The shell is the upper outer body of a tracked pool cleaner, used in sun and chlorinated water; 50,000 are needed a year. From the floor midway between the axles (y rearward, z up), it stands on the chassis at z 150, on eight 4.2 mm thread-forming screws from below at x ±139.5, y -178, -70, 30 and 184, and clears tracks of 83 mm radius, which lie from x ±152 to ±184, round axles at y ±158, z 83, the rear one moving 4 mm back. It also clears a brush of 43.7 mm radius, which turns under its nose round an axis at y -202, z 43 and reaches out to x ±129. Two sensors, whose collars have an opening of 46 x 19 mm, look out of its nose at x ±80.5, z 119.5; a 132 mm wide console fills its top ahead of y -81 and is screwed down at x ±42, y -76, z 200; behind it a lid rests on the shell, turns on a 3 mm pin at y 230.5, z 118 with a 48 mm knuckle, and its 38 mm bolt pulls up with 85 N under an edge at y -70, z 197.

Sun and chlorine call for ASA, injection moulded 3 mm thick with the show face in the cavity.

The console's opening cuts the top in two just where the bolt pulls, so a bridge spans the gap of about 130 mm. With 85 N over its middle 38 mm the moment is about 2,300 N mm. A flat strip 3 mm thick would see over 100 MPa; a leg 11 mm deep along its front edge makes it an angle and brings that below 30 MPa. The bridge also takes two of the console's screws.

A 5 mm ledge supports the lid's front and the forward part of its sides. Two lugs, 8 mm wide, flank the knuckle; their 2.95 mm holes grip the pin. The track arches have a radius of 85.5 mm, 2.5 mm clear of the tread, and are stretched 4 mm rearward for the moving axle. Screw bosses are 8 mm across at the foot and widen upward to the skin, so that they draw with the core.

The part in build123d (millimetres):

```python
"""Shell."""

import math
from functools import cache
from build123d import *

DRAFT = math.tan(math.radians(1))
LEAST_DRAFT = math.tan(math.radians(0.6))
SIDES = (1, -1)
PILOT = {2.9: 2.4, 3.5: 2.9, 4.2: 3.5}  # cored holes for thread-forming screws
AXLE_Y, AXLE_Z = 158, 83
TAKE_UP = 4
WALL = 3
SPINE = [(0, -231, 70), (0, -228, 116), (0, -222, 155), (0, -200, 185), (0, -168, 216), (0, -126, 234), (0, -80, 244),
         (0, -25, 246), (0, 41, 239), (0, 106, 222), (0, 154, 201), (0, 196, 172), (0, 222, 136), (0, 233, 101), (0, 237, 70)]
RIM_LINE = [(66, -229, 70), (66, -224, 116), (66, -216, 150), (66, -195, 177), (66, -161, 201), (66, -122, 218), (66, -80, 228),
            (66, -25, 231), (65, 40, 225), (63, 104, 211), (60, 151, 194), (56, 192, 169), (54, 219, 135), (54, 231, 101), (54, 235, 70)]
FLANK = [(90, -228, 70), (90, -223, 116), (90, -214, 147), (91, -193, 170), (94, -160, 191), (97, -122, 204), (97, -80, 211),
         (96, -25, 213), (91, 40, 210), (84, 104, 202), (78, 150, 189), (72, 190, 166), (70, 217, 134), (70, 229, 101), (70, 234, 70)]
VALLEY = [(112, -227, 70), (112, -222, 116), (112, -211, 143), (113, -190, 160), (118, -159, 175), (122, -122, 182), (123, -80, 184),
          (121, -25, 184), (113, 40, 186), (102, 104, 188), (93, 149, 182), (88, 188, 163), (87, 215, 133), (87, 228, 101), (87, 233, 70)]
FENDER = [(138, -226, 70), (138, -222, 116), (138, -214, 148), (138, -196, 172), (140, -162, 183), (143, -122, 185), (143, -80, 184),
          (142, -25, 185), (139, 40, 190), (133, 104, 195), (130, 154, 195), (128, 196, 177), (127, 221, 142), (127, 231, 103), (127, 234, 70)]
BRINK = [(170, -222, 70), (170, -218, 114), (170, -209, 143), (171, -193, 163), (172, -163, 171), (172, -122, 172), (172, -80, 172),
         (172, -25, 172), (172, 40, 176), (172, 104, 179), (172, 152, 177), (171, 190, 161), (170, 212, 132), (170, 222, 100), (170, 225, 70)]
SKIRT = [(150, -250), (152, -212), (160, -178), (160, -130), (157, -70), (155, -10), (155, 60), (155, 130), (154, 190), (150, 250)]  # plan of the fenders' sides
SKIRT_Z, SKIRT_BLEND, HEM_Z, ARCH_X, ARCH_R = 170, 3, 80, 147.5, 85.5
MOUTH_HALF, MOUTH_Z, MOUTH_CHAMFER = 125, 90, 10
EYE_X = 80.5
EYE_Z = 119.5
EYE_W = 46
EYE_H = 19
EYE_R = 7
EYE_BLEND = 1
SHELL_SCREW_X, SHELL_SCREW_YS = 139.5, (-178, -70, 30, 184)
SEAM_Y, SEAM_Z, SEAM_GAP = -81, 200, 0.8
LID_EDGE = [(121, SEAM_Y), (119, -25), (111, 40), (100, 104), (91, 148), (86, 186), (85, 218), (85, 250)]
HINGE_Y = 230.5
HINGE_Z = 118
HINGE_PIN = 3
KNUCKLE_R = 3.8
KNUCKLE_HALF = 24
LUG_W = 8
LEDGE_W, LEDGE_END, LEDGE_GAP = 5, 8, 0.15
BRIDGE_Y0, BRIDGE_Y1, BRIDGE_Z, BRIDGE_SCREW = -84, -70, 197, (42, -76)
RIM_HALF = 66
RIM_FRONT_Y, RIM_FRONT_TIP, RIM_REAR_Y, RIM_REAR_TIP = -156, 64, 184, 41
TUB_TOP = 150
ALONG_X = Plane(origin=(0, 0, 0), x_dir=(0, 1, 0), z_dir=(1, 0, 0))


def fair(points, steps):
    """Points at even steps on a natural cubic spline through the given ones."""
    points = [Vector(p) for p in points]
    poles = list(points)
    for _ in range(12):
        poles[1:-1] = [(p * 6 - a - b) / 4 for p, a, b in zip(points[1:-1], poles, poles[2:])]
    poles = [poles[0] * 2 - poles[1], *poles, poles[-1] * 2 - poles[-2]]
    weights = [((1 - t) ** 3, 3 * t**3 - 6 * t * t + 4, -3 * t**3 + 3 * t * t + 3 * t + 1, t**3) for t in (k / steps for k in range(steps))]
    return [sum((p * (w / 6) for p, w in zip(poles[i : i + 4], ws)), Vector()) for i in range(len(points) - 1) for ws in weights] + [points[-1]]


def polar(r, degrees, centre=(0, 0)):
    return (centre[0] + r * math.cos(math.radians(degrees)), centre[1] + r * math.sin(math.radians(degrees)))


def outline(points, radius=0):
    """A closed outline in the XY plane, its corners rounded."""
    wire = Wire.make_polygon([Vector(p) for p in points])
    return Face(wire).fillet_2d(radius, wire.vertices()).outer_wire() if radius else wire


def oblong(x0, x1, y0, y1, radius=0):
    return outline([(x0, y0), (x1, y0), (x1, y1), (x0, y1)], radius)


def prism(wire, z0, z1, on=Plane.XY):
    return Solid.extrude(Face(on * (Pos(0, 0, z0) * wire)), on.z_dir * (z1 - z0))


def blend(*levels, on=Plane.XY):
    """A ruled loft through (height, outline) pairs."""
    return Solid.make_loft([on * (Pos(0, 0, z) * wire) for z, wire in levels], ruled=True)


def brick(x0, x1, y0, y1, z0, z1):
    return Solid.make_box(abs(x1 - x0), abs(y1 - y0), abs(z1 - z0), Plane((min(x0, x1), min(y0, y1), min(z0, z1))))


def pad(x0, x1, y0, y1, z0, z1, radius=0, draft=DRAFT, on=Plane.XY):
    """A block that has its sizes at z0 and narrows toward z1; a negative draft widens it."""
    (x0, x1), (y0, y1), d = sorted((x0, x1)), sorted((y0, y1)), draft * abs(z1 - z0)
    return blend((z0, oblong(x0, x1, y0, y1, radius)), (z1, oblong(x0 + d, x1 - d, y0 + d, y1 - d, radius and max(radius - d, 0.3))), on=on)


def peg(x, y, d, z0, z1, draft=0.0, on=Plane.XY):
    """A round boss or hole of diameter d at z0, which narrows toward z1."""
    base = Plane(origin=on.from_local_coords((x, y, z0)), x_dir=on.x_dir, z_dir=on.z_dir * math.copysign(1, z1 - z0))
    high = abs(z1 - z0)
    return Solid.make_cone(d / 2, d / 2 - draft * high, high, base) if draft else Solid.make_cylinder(d / 2, high, base)


def both(*solids):
    """Features of the left side, with their mirror images."""
    return [*solids, *(s.mirror(Plane.YZ) for s in solids)]


@cache
def skin_net():
    """Rows of points across the upper body: fender, valley, canopy, valley, fender."""
    rows = []
    for spine, rim, flank, valley, fender, brink in zip(*(fair(rail, 3) for rail in (SPINE, RIM_LINE, FLANK, VALLEY, FENDER, BRINK))):
        crest = spine + (rim - spine) * 0.3
        canopy = [Vector(rim.X * 0.54, crest.Y, crest.Z), rim, flank, valley]
        canopy = fair([Vector(-p.X, p.Y, p.Z) for p in canopy[::-1]] + [spine] + canopy, 4)[16:]
        wing = fair([valley, fender, brink], 4)
        crease = [valley + (p - valley) * 0.35 for p in (canopy[-2], wing[1])]
        half = [*canopy[:-1], crease[0], (crease[0] + valley * 6 + crease[1]) / 8, crease[1], *wing[1:]]
        rows.append([Vector(-p.X, p.Y, p.Z) for p in half[:0:-1]] + half)
    return rows


@cache
def skin_face(depth):
    """The upper body's surface, depth under the paint."""
    net = skin_net()
    near = lambda run, k: run[min(k + 1, len(run) - 1)] - run[max(k - 1, 0)]
    columns = list(zip(*net))
    return Face.make_surface_from_array_of_points(
        [[p - near(row, j).cross(near(columns[j], i)).normalized() * depth for j, p in enumerate(row)] for i, row in enumerate(net)], tol=0.05, min_deg=3)


@cache
def skin(depth):
    return Solid.extrude(skin_face(depth), (0, 0, -260 - 2 * depth))


def skin_z(x, y, depth=0):
    return skin_face(depth).find_intersection_points(Axis((x, y, 0), (0, 0, 1)))[0][0].Z


@cache
def skirt(depth):
    """The drafted sides of the fenders."""
    def plan(z):
        side = [(x - depth - (z - SKIRT_Z) * 3 * DRAFT, y) for x, y in SKIRT]
        other = [(-x, y) for x, y in side]
        return Wire([Edge.make_spline(side), Edge.make_line(side[-1], other[-1]), Edge.make_spline(other[::-1]), Edge.make_line(other[0], side[0])])
    return blend(*((z, plan(z)) for z in (50 - depth, 260)))


def hem_cuts():
    """What is taken from under the shell: its lower edge, the track arches and the brush mouth."""
    r, low, ends = ARCH_R, -40, {1: AXLE_Y + TAKE_UP, -1: -AXLE_Y}
    bend = [Edge.make_three_point_arc((y + s * r, AXLE_Z), polar(r, 90 - 45 * s, (y, AXLE_Z)), (y, AXLE_Z + r)) for s, y in ends.items()]
    legs = Wire.make_polygon([(ends[1] + r, AXLE_Z), (ends[1] + r, low), (ends[-1] - r, low), (ends[-1] - r, AXLE_Z)], close=False)
    arch = Wire([*bend, Edge.make_line(*((y, AXLE_Z + r) for y in ends.values())), *legs.edges()])
    outboard = pad(ARCH_X - (SKIRT_Z - low) * LEAST_DRAFT, 320, -300, 300, low, 200, draft=LEAST_DRAFT)
    top, wide = MOUTH_Z, MOUTH_HALF + 2 * MOUTH_CHAMFER
    mouth = outline([(-MOUTH_HALF, top), (MOUTH_HALF, top), (wide, top - 2 * MOUTH_CHAMFER), (-wide, top - 2 * MOUTH_CHAMFER)])
    return [brick(-300, 300, -300, 300, low - 200, HEM_Z), prism(mouth, 190, 300, Plane.XZ), *both(prism(arch, 100, 300, ALONG_X) & outboard)]


def lid_plan(grow):
    """The room that the lid takes: across at the seam, along the valleys, and down to the hinge."""
    def plan(z):
        out = grow + (z - SEAM_Z) * LEAST_DRAFT
        side = [Vector(x + out, y - out * (y == SEAM_Y)) for x, y in LID_EDGE]
        other = [Vector(-p.X, p.Y) for p in side]
        return Wire([Edge.make_spline(side), Edge.make_line(side[-1], other[-1]), Edge.make_spline(other[::-1]), Edge.make_line(other[0], side[0])])
    return blend(*((z, plan(z)) for z in (HINGE_Z - grow, 270)))


def rim_point(end, turn, inset):
    """A point in plan on the front (-1) or rear (1) bow of the rim, inset from its outer edge."""
    y, tip, squeeze = (RIM_REAR_Y, RIM_REAR_TIP, 0.7) if end > 0 else (RIM_FRONT_Y, RIM_FRONT_TIP, 1)
    return Vector((RIM_HALF - inset) * math.cos(turn), y + end * (tip - inset * squeeze) * math.sin(turn))


def rim_plan(inset, draft=0):
    """All that lies inside the oval rim."""
    def plan(z):
        at = inset - (z - SEAM_Z) * draft
        sides, tips = ([rim_point(end, turn, at) for end in SIDES] for turn in (0, math.pi / 2))
        bows = [Edge.make_ellipse(a.X, abs(b.Y - a.Y), Plane((0, a.Y, 0)), start, start + 180) for a, b, start in zip(sides, tips, (0, 180))]
        return Wire([*bows, *(Edge.make_line(*((s * p.X, p.Y) for p in sides)) for s in SIDES)])
    return blend((55, plan(55)), (275, plan(275))) if draft else prism(plan(55), 55, 275)


def pilot(x, y, screw, z0, z1, on=Plane.XY):
    return peg(x, y, PILOT[screw], z0, z1, LEAST_DRAFT, on)


def eyes(grow=0.0):
    half_w, half_h = EYE_W / 2 + grow, EYE_H / 2 + grow
    return both(prism(oblong(EYE_X - half_w, EYE_X + half_w, EYE_Z - half_h, EYE_Z + half_h, EYE_R + grow), 200, 300, Plane.XZ))


def hinge_bore(d, x0, x1, draft=0.0):
    return peg(HINGE_Y, HINGE_Z, d, x0, x1, draft, ALONG_X)


def hinge_lug():
    y0, y1 = HINGE_Y - KNUCKLE_R, HINGE_Y + KNUCKLE_R
    flank = Wire.make_polygon([(y0, HINGE_Z), (HINGE_Y - 1.5, HINGE_Z - 9), (y1 - 1, HINGE_Z - 30), (y1 + 0.4, HINGE_Z - 30), (y1, HINGE_Z)], close=False)
    return Wire([Edge.make_three_point_arc((y1, HINGE_Z), (HINGE_Y, HINGE_Z + KNUCKLE_R), (y0, HINGE_Z)), *flank.edges()])


def lid_ledge(grow):
    """The part of the lid's room that the shell keeps: a ledge under the lid's front and sides, and the bridge's hangers.."""
    band = pad(-150, 150, SEAM_Y - 20, LEDGE_END - grow, 100, 260, draft=LEAST_DRAFT) - lid_plan(grow - LEDGE_W)
    hangers = both(pad(RIM_HALF - 6, RIM_HALF + 2.4 - grow, SEAM_Y, BRIDGE_Y1 - grow, BRIDGE_Z - 3, 240, draft=LEAST_DRAFT))
    return band.fuse(*hangers) & skin(WALL + LEDGE_GAP + 10 * grow)


def shell_openings(grow):
    """For the lid, the console, and the lid's knuckle."""
    half = KNUCKLE_HALF + 0.4 + grow
    return [lid_plan(SEAM_GAP / 2 + grow) - lid_ledge(grow), rim_plan(1.8 - grow, LEAST_DRAFT) & brick(-80, 80, -250, 0, 120, 280),
            pad(-half, half, HINGE_Y - 12, HINGE_Y + 12, HINGE_Z + 2, HINGE_Z - KNUCKLE_R - 1.2 - grow)]


def bridge():
    """Ties the shell across the console's opening, carries the console's rear end, and keeps the latch.."""
    half, top, (x, y) = RIM_HALF + 0.5, BRIDGE_Z + WALL, BRIDGE_SCREW
    angle = [(BRIDGE_Y0 + 0.2, top), (BRIDGE_Y1 - 1.6, top), (BRIDGE_Y1 - 0.2, top - 1.4), (BRIDGE_Y1 - 0.2, BRIDGE_Z), (BRIDGE_Y0 + 2.9, BRIDGE_Z),
             (BRIDGE_Y0 + 2.7, BRIDGE_Z - 11), (BRIDGE_Y0 + 0.4, BRIDGE_Z - 11), (BRIDGE_Y0 + 0.2, BRIDGE_Z)]
    bar = prism(outline(angle), -half, half, ALONG_X) & pad(-half, half, -100, -50, top, BRIDGE_Z - 12, draft=LEAST_DRAFT)
    return bar.fuse(*both(peg(x, y, 7.4, BRIDGE_Z, top - 13, DRAFT))).cut(*both(pilot(x, y, 3.5, top, top - 11.5)))


lug_x = KNUCKLE_HALF + 0.4
screws = [(s * SHELL_SCREW_X, y, skin_z(SHELL_SCREW_X, y, WALL)) for s in SIDES for y in SHELL_SCREW_YS]
with BuildPart() as shell:
    add(skin(0) & skirt(0))
    fillet([edge for edge in shell.edges() if edge.center().Z > SKIRT_Z - 20 and abs(edge.center().X) > ARCH_X], SKIRT_BLEND)
    add([eye - skin(WALL + 1) for eye in eyes()], mode=Mode.SUBTRACT)
    fillet([edge for wire in shell.faces().sort_by(lambda face: len(face.inner_wires()))[-1].inner_wires() for edge in wire.edges()], EYE_BLEND)
    bosses = [peg(x, y, 8, TUB_TOP, z + 12, -LEAST_DRAFT).cut(pilot(x, y, 4.2, TUB_TOP, z - 2)) for x, y, z in screws]
    ledge = (lid_plan(WALL + 0.5) & pad(-150, 150, SEAM_Y - 20, LEDGE_END + 2, 260, 100, draft=LEAST_DRAFT)) - skin(2 * WALL)
    hangers = both(pad(RIM_HALF - 6, RIM_HALF + 1.8, BRIDGE_Y0 - 8, BRIDGE_Y1 + 2, 240, BRIDGE_Z, draft=LEAST_DRAFT))
    add((skin(WALL) & skirt(WALL)).cut(*bosses).cut(ledge).cut(*hangers), mode=Mode.SUBTRACT)
    for cut in (*hem_cuts(), *shell_openings(0)):
        add(cut, mode=Mode.SUBTRACT)
    add(bridge())
    # the hinge's lugs
    add(both(prism(hinge_lug(), 0, 60, ALONG_X) & pad(lug_x - 0.4, lug_x + LUG_W + 0.4, 200, 260, HINGE_Z - 31, HINGE_Z + 5, draft=LEAST_DRAFT)))
    add(hinge_bore(HINGE_PIN - 0.05, -lug_x - LUG_W - 1, lug_x + LUG_W + 1), mode=Mode.SUBTRACT)

result = shell.part
```
